- This piece joins a gym seat's cushion to its height-adjusting post.
- Datum: the middle of the cushion, with forward positive.
- Below: the top of a steel post, 40 mm fore and aft by 25 mm across with 2 mm walls. Its axis is at −40 mm.
- Above: two level steel plates, each 60 mm long, 150 mm wide and 5 mm thick, centred at −100 and +100 mm. They need support along their full length.
- Height between post and plates: 50 mm at most.
- Load: a 1,335 N user, who may sit right at the front edge of the front plate.
- The post's end cap is already stocked. No open end may face the user.
- Quantity: 20,000 a year, for indoor use.

The plates' outer edges lie 130 mm either side of the middle, so the rail is 260 mm long and supports both completely.

I use the post's own stock, 40 × 25 × 2 mm S235 tube, with the 40 mm side upright. Its width then matches the post for welding, and the stocked cap closes both ends.

The worst case is the whole user on the front edge. That is 150 mm from the post's front face: 1,335 N × 150 mm = 200 N m. With its rounded corners the upright section has 2.4 cm³, so the stress is about 84 MPa, little more than a third of yield. Laid flat, the same tube would be weaker for no gain.

The rail needs no holes. It is sawn square, welded to post and plates, and powder-coated with them.

CAD program (CadQuery, mm):

```python
"""Seat rail, drawn along Z from its rear end: the cushion's middle is at z = 130, and the upright 40 mm side lies along X."""

import cadquery as cq

POST = (40, 25, 2)
RAIL_LENGTH = 260


def outline(stock, length, grow=0):
    """The outside of a tube, grown all round."""
    return (
        cq.Workplane("XY")
        .rect(stock[0] + 2 * grow, stock[1] + 2 * grow)
        .extrude(length)
        .edges("|Z")
        .fillet(max(2 * stock[2] + grow, 0.8))
    )


tube = outline(POST, RAIL_LENGTH).cut(outline(POST, RAIL_LENGTH, -POST[-1]))

result = tube
```
